The turning shell of a drone's outrunner motor carries the magnets round the stator and the propeller hub on top, at up to 3,900 rpm, 6 N m and 120 N of lift. Down from the hub's seat, it holds a 109 × 12 mm magnet ring of 100 g at 33 to 45 mm and a 12.5 mm pressed shaft, whose 16 mm head bears on the seat; a wave washer, 15.5 mm across, lies 18.5 mm down on the bearing's inner ring, the bearing's fixed tower, 28 mm across, reaches up to 19 mm, the windings reach up to 30.5 mm at radii to 47.5 mm, and a fixed disc of 104 mm lies 68.5 mm down. The hub takes four M4 screws on a 32 mm circle, cooling air must get out at the top, and 240 are built a year.

Running true matters most, so the bell is a turned piece in 6061-T6. The magnets' seat and the shaft's bore are cut in one chucking.

Lift goes from the hub's screws through the centre into the shaft's head. That part is a 6 mm thick top, which gives the M4 threads 1.5 diameters, with a 20 mm boss round the shaft. The bore is 12.47 mm, for a press fit. The boss ends in a 15.5 mm nose that presses only on the washer.

The roof carries mainly the motor's torque, so it can be 1.3 to 1.9 mm thick. Six curved vents leave webs 12 mm wide at 36 mm radius. There 6 N m gives 167 N, or 1.3 MPa in shear.

The skirt is 112 mm outside, 1.5 mm thick round the magnets and 1 mm below them. It ends 3 mm above the fixed disc. The neck between roof and top is hollowed to a 2 mm wall to clear the tower and save mass.

The model, in build123d:

```python
"""Motor bell. Balanced with its shaft and magnets to G6.3, by putty in the corner above the magnets.
z points up, and the hub's seat lies at z = 103."""

from functools import cache
from math import cos, radians, sin
from build123d import *

tower_top = 84
ring_d = 109
ring_z = 58
ring_h = 12
bell_d, bell_bottom, bell_top, bell_crown, neck_d, neck_top = 112, 37.5, 78, 81, 58, 103
bell_hollow_d, bell_hollow_top, bell_boss_d, vent_r, vent_w, vent_arc, vent_count = 54, 97, 20, 36, 4, 34, 6
bell_line, line_depth, neck_ring, edge_break = (74, 74.9), 0.5, (88, 91), 0.2  # the line round the skirt and the ring on the neck, from and to; their edges are broken
bell_groove = (6, 3.5)
spring_t = 0.5
bell_nose_d = 15.5
hub_d = 62
hub_pcd = 32


def around(radius, angles):
    return [(radius * cos(radians(a)), radius * sin(radians(a))) for a in angles]


def on_circle(diameter):
    """Four holes, at 45 degrees."""
    return around(diameter / 2, range(45, 360, 90))


def outline(points, grow=0.0, radius=0.0):
    """A face through the points, grown or shrunk, with rounded corners."""
    area = sum(a[0] * b[1] - a[1] * b[0] for a, b in zip(points, [*points[1:], points[0]]))
    with BuildSketch() as face:
        Polygon(*(points if area > 0 else points[::-1]), align=None)
        if grow:
            offset(amount=grow, kind=Kind.INTERSECTION)
        if radius:
            fillet(face.vertices(), radius)
    return face.sketch


def turned(outer, inner=(), axis=Axis.Z):
    """A body of revolution from its outside and its bore, each a list of (radius, place along the axis)."""
    points = [*outer, *reversed(inner or [(0, outer[0][1]), (0, outer[-1][1])])]
    points = [p for k, p in enumerate(points) if p != points[k - 1]]
    with BuildPart() as body:
        with BuildSketch(Plane.XZ if axis == Axis.Z else Plane.XY):
            add(outline(points if axis == Axis.Z else [(along, r) for r, along in points]))
        revolve(axis=axis)
    return body.part


def rod(d, start, end):
    start, end = Vector(start), Vector(end)
    return Solid.make_cylinder(d / 2, (end - start).length, Plane(start, z_dir=end - start))


def posts(d, spots, z0, z1):
    return [rod(d, (x, y, z0), (x, y, z1)) for x, y in spots]


shaft_seat_d = 12.5
bell_boss_z, bell_roof, bell_seat_d = tower_top + spring_t, bell_top - 0.3, shaft_seat_d - 0.03
line_r, neck_ring_r, bell_flange_r = bell_d / 2 - line_depth, neck_d / 2 + 1, hub_d / 2 - 0.5
bell_outer = [(bell_d / 2 - 0.3, bell_bottom), (bell_d / 2, bell_bottom + 0.3), (bell_d / 2, bell_line[0]), (line_r, bell_line[0]), (line_r, bell_line[1]), (bell_d / 2, bell_line[1]),
              (bell_d / 2, bell_top - 1), (bell_d / 2 - 2, bell_top + 1), (neck_d / 2 + 2, bell_crown - 1.4), (neck_d / 2, bell_crown + 1), (neck_d / 2, neck_ring[0]), (neck_ring_r, neck_ring[0]),
              (neck_ring_r, neck_ring[1]), (neck_d / 2, neck_ring[1]), (neck_d / 2, bell_hollow_top), (bell_flange_r, bell_hollow_top), (bell_flange_r, neck_top)]
bell_corners = [(r, z) for r, heights in ((bell_d / 2, bell_line), (neck_ring_r, neck_ring), (bell_flange_r, (bell_hollow_top, neck_top))) for z in heights]
bell_inner = [(ring_d / 2 + 0.5, bell_bottom), (ring_d / 2 + 0.5, ring_z - 1), (ring_d / 2, ring_z), (ring_d / 2, ring_z + ring_h), (ring_d / 2 - 0.6, ring_z + ring_h),
              (ring_d / 2 - 0.6, bell_roof - 1), (ring_d / 2 - 1.6, bell_roof), (bell_hollow_d / 2, bell_roof),
              (bell_hollow_d / 2, bell_boss_z), (bell_seat_d / 2, bell_boss_z), (bell_seat_d / 2, neck_top - 0.3), (bell_seat_d / 2 + 0.3, neck_top)]


def bell_vents():
    with BuildSketch() as vents:
        for k in range(vent_count):
            SlotArc(Edge.make_circle(vent_r, start_angle=k * 360 / vent_count - vent_arc / 2, end_angle=k * 360 / vent_count + vent_arc / 2), vent_w)
    return vents.sketch


@cache
def make_ring(outside, bore, height):
    """A flat ring; it cuts the groove under the top."""
    with BuildPart() as ring:
        with BuildSketch():
            Circle(outside / 2)
            Circle(bore / 2, mode=Mode.SUBTRACT)
        extrude(amount=height)
    return ring.part


with BuildPart() as bell:
    add(turned(bell_outer, bell_inner))
    chamfer(bell.edges().filter_by(GeomType.CIRCLE).filter_by(lambda e: (round(e.radius, 2), round(e.arc_center.Z, 2)) in bell_corners), edge_break)
    for d, z in ((bell_nose_d, bell_boss_z + 1), (bell_boss_d, bell_hollow_top)):
        with BuildSketch(Plane.XY.offset(bell_boss_z)):
            Circle(bell_hollow_d / 2)
            Circle(d / 2, mode=Mode.SUBTRACT)
        extrude(amount=z - bell_boss_z, mode=Mode.SUBTRACT)
    with Locations((0, 0, bell_hollow_top)):
        add(make_ring(bell_hollow_d, bell_hollow_d - 2 * bell_groove[0], bell_groove[1]), mode=Mode.SUBTRACT)
    with BuildSketch(Plane.XY.offset(bell_roof)):
        add(bell_vents())
    extrude(amount=bell_crown - bell_roof, mode=Mode.SUBTRACT)
    add(posts(4, on_circle(hub_pcd), bell_hollow_top, neck_top), mode=Mode.SUBTRACT)

result = bell.part
```
